Each end of a drone's centre wing carries a boom with two lift rotors. This part sits between the skins there and passes the boom's loads to the wing's main tube. 400 a year: one per end, preferably one shape for both.

Datum: leading edge on the chord plane; y aft, z up, x from the boom's axis. The wing ends at x 24.

- Space between skins: z -7.1 to 13.9 at y 21; -9.1 to 17.4 at y 56; -4.7 to 9.4 at y 139.
- Main tube: 22 diameter, y 56, z 3.8, bonded. Rear tube: 10, y 120, z 2.5, must slide.
- Boom screws at y 21 and 139, in metal spacers 8 diameter with 11 x 1 heads; head tops z 17.5 and 12.5.
- Sockets 22 x 11, 12 deep, 1.5 rim: one facing down at y 88, its mouth at z -7.5; one outboard at y 88, z 3.5.
- Liquid foam must pass through; two rods, which form lead ways in it, are drawn out: 22 x 11 at y 88, z 3.5, and 10 x 5 at y 153, z 2.
- Loads: 27 N·m twist; 205 N per screw.

Bosses, sockets and crossing bores in one closed space call for sintering; PA12 is tough and bonds to skins and tube.

The twist leaves through the main tube, so a bar 26 mm wide surrounds it over the full 48 mm. The bond sees 2 x 27,000 / (π x 22² x 48) = 0.7 MPa. The rear tube gets a 10.2 mm bore and stays free.

Two 4 mm ribs follow the aerofoil, and 4 mm webs join them at the screws. Bosses of 12 mm rise through the upper skin, so the spacer heads press on the block and not on the skin. Under a head are π/4 x (11² - 8.2²) = 42 mm², so 205 N gives 5 MPa.

A floor at y 88 holds the downward socket. Side seats are cut in both ribs: the outboard one takes a socket, the other stays open to the leads. With that symmetry one part fits both wing ends. A 10 mm hole ahead of the tube passes the foam, and the side seats, 22.2 x 11.2 mm, pass the larger rod. The slot for the smaller rod is 10.4 x 5.4 mm, which leaves 0.2 mm on every side; at 10 x 5 mm, the rod's own size, the rod would have no play and would jam.

CAD program (build123d, mm):

```python
"""Boom block. End of the centre wing: grips the torque tube, and takes the boom's two hand screws and both sockets."""

import math
from build123d import *

BOND = 0.16  # epoxy line under a shell or skin
SLIP = 0.2  # play of tubes, spacers and sockets in their seats
LEAD_IN = 0.5
SPACER, SPACER_HEAD_T = {4: (7, 4.3, 10), 5: (8, 5.3, 11)}, 1  # outside, bore, head
FIELD_PLUG = (22, 11, 12, 9, 8)
FIELD_FLANGE = 1.5
BOOM_PLUG_SUNK = (1.8, 0.6)
ROOT_CHORD = 220
TIP_CHORD = 101
PANEL_X = 436
TIP_X = 1410
WING_FOIL = (0.084, -0.046)
SKIN, EDGE = 1.05, 0.4  # skin, and half the trailing edge
FRONT_SLEEVE = (56, 3.8, 20, 18, 643)
REAR_SLEEVE = (120, 2.5, 10, 8, 543)
TORQUE_TUBE_D, SOCKET_BAR_W = 22, 26  # the centre wing's front sleeve carries the booms' pitching moments
BLOCK_RIB = 4
POUR_HOLES = {"centre": (34, 3, 10), "panel": (140, 2.2, 8)}  # y, z, diameter
CONDUIT_Y = 88
CONDUIT_Z = 3.5
CONDUIT = FIELD_PLUG[:2]
AERIAL_WAY = (153, 2, 10.4, 5.4)  # y, z, width, height; its rod is 10 x 5 and must slide out
BOSS_D = 12
BOOM_KNOBS = [(21, 17.5, 27), (139, 12.5, 19)]  # y, top of the spacer's head, length of the spacer
BOOM_X = 412
RIGHT, LEFT = 1, -1
SIDES = (LEFT, RIGHT)
FLIP = Rot(0, 180, 0)
TAPER = (ROOT_CHORD - TIP_CHORD) / (TIP_X - PANEL_X)
TORQUE_TUBE = (*FRONT_SLEEVE[:2], TORQUE_TUBE_D, *FRONT_SLEEVE[3:])


def rise(y, chord, high):
    """Height of one face: a four-digit nose to 60% of the chord, and straight from there."""
    s = min(max(y / chord, 0), 0.6) / 0.6 * 0.7
    z = abs(high) * chord * 10 * (0.2969 * s ** 0.5 - 0.126 * s - 0.3516 * s ** 2 + 0.2843 * s ** 3 - 0.1015 * s ** 4)
    return z + (EDGE - z) * max(y / chord - 0.6, 0) / 0.4


def face_z(y, chord, high, wall=0):
    """z of the upper or lower face at y, or of the inside of its wall."""
    return math.copysign(1, high) * min(rise(y + wall * math.sin(a), chord, high) - wall * math.cos(a) for a in (k * math.pi / 60 for k in range(-30, 31)))


def face_edges(x, lead, chord, high, wall, end):
    """Curve and straight of one face, from the leading edge to y = end."""
    ys = [wall + (0.6 * chord - wall) * (k / 14) ** 2 for k in range(15)]
    points = [Vector(x, lead + y, face_z(y, chord, high, wall) if k else 0) for k, y in enumerate(ys)]
    last = Vector(x, lead + end, face_z(end, chord, high, wall))
    ways = [Vector(0, 0.03 * abs(points[1].Z), points[1].Z), (last - points[-1]).normalized() * (ys[-1] - ys[-2])]
    return [Edge.make_spline(points, ways, parameters=list(range(15)), scale=False), Edge.make_line(points[-1], last)]


def foil(x, lead, chord, highs, wall=0, tail=0):
    """Edges of a whole section, or of the room inside it, cut off so far before the trailing edge."""
    upper, lower = (face_edges(x, lead, chord, high, wall, chord - tail) for high in highs)
    return [*upper, Edge.make_line(upper[1] @ 1, lower[1] @ 1), *lower[::-1]]


def ruled(sections):
    """A solid with straight lines between matching sections."""
    faces = [Face.make_surface_from_curves(p, q) for a, b in zip(sections, sections[1:]) for p, q in zip(a, b)]
    return Solid(Shell([Face(Wire(sections[0])), Face(Wire(sections[-1])), *faces])).fix()


def wing_station(x):
    return x, 0, ROOT_CHORD - TAPER * max(abs(x) - PANEL_X, 0)


def wing_room(*xs):
    return ruled([foil(*wing_station(x), WING_FOIL, SKIN + BOND, 22) for x in xs])


def plug_seat(depth):
    """Window for a blind-mate plug or socket, with the recess for its rim; its face lies on z = 0."""
    with BuildPart() as seat:
        for more, deep in ((0, depth), (FIELD_FLANGE, FIELD_FLANGE)):
            with BuildSketch(Plane.XY.offset(4)):
                RectangleRounded(*(size + 2 * more + SLIP for size in FIELD_PLUG[:2]), 1 + more)
            extrude(amount=-4 - deep)
    return seat.part


LOW = (Align.CENTER, Align.CENTER, Align.MIN)
RIB = Location(Plane.YZ)  # stands a flat rib across the span


def tube_holes(*tubes, play=SLIP):
    """Seen along the span."""
    with BuildSketch() as holes:
        for y, z, d, *_ in tubes:
            with Locations((y, z)):
                Circle((d + play) / 2)
    return holes.sketch


def centre_ways():
    """For the leads to booms and panels, and for an aerial's."""
    with BuildSketch() as ways:
        for y, z, *size in ((CONDUIT_Y, CONDUIT_Z, *CONDUIT), AERIAL_WAY):
            with Locations((y, z)):
                SlotOverall(*size)
    return ways.sketch


def spacer_boss(x, y, top, spacer, thread):
    """Boss and bore round a spacer, whose head bears on the boss."""
    boss = Pos(x, y, 0) * Solid.make_cylinder(BOSS_D / 2, top - SPACER_HEAD_T)
    return boss.chamfer(LEAD_IN, None, boss.edges().group_by(Axis.Z)[-1]), Pos(x, y, top - spacer) * Solid.make_cylinder((SPACER[thread][0] + SLIP) / 2, spacer)


BOOM_SOCKET = Pos(0, CONDUIT_Y, face_z(CONDUIT_Y, ROOT_CHORD, WING_FOIL[1]) + BOOM_PLUG_SUNK[0]) * FLIP * Rot(0, 0, 90)

half, front_y = PANEL_X - BOOM_X, BOOM_KNOBS[0][0]
bosses, bores = zip(*[spacer_boss(0, *knob, 5) for knob in BOOM_KNOBS])
with BuildPart() as block:
    with BuildSketch(Plane.XY.offset(-15)):
        with Locations(*[(side * (half - BLOCK_RIB / 2), ROOT_CHORD / 2) for side in SIDES]):
            Rectangle(BLOCK_RIB, ROOT_CHORD)
        with Locations(*[(0, y) for y, *_ in BOOM_KNOBS]):
            Rectangle(2 * half, BLOCK_RIB)
            Circle(BOSS_D / 2 + 1)
        with Locations((0, TORQUE_TUBE[0])):
            Rectangle(2 * half, SOCKET_BAR_W)
        with Locations((0, front_y + 12)):
            Rectangle(BLOCK_RIB, 24)
    extrude(amount=40)
    with Locations((0, CONDUIT_Y, -12)):
        Box(2 * half, FIELD_PLUG[0] + 8, 9, align=LOW)
    add(wing_room(-half - 1, half + 1), mode=Mode.INTERSECT)
    extrude(Plane.YZ * (tube_holes(TORQUE_TUBE, REAR_SLEEVE) + tube_holes(POUR_HOLES["centre"], play=0) + centre_ways()), amount=half, both=True, mode=Mode.SUBTRACT)
    with Locations(BOOM_SOCKET, *[Pos(side * half, CONDUIT_Y, CONDUIT_Z) * Rot(0, 0, 90 - 90 * side) * RIB for side in SIDES]):
        add(plug_seat(FIELD_PLUG[2]), mode=Mode.SUBTRACT)
    add(bosses)
    add(bores, mode=Mode.SUBTRACT)

result = block.part
```
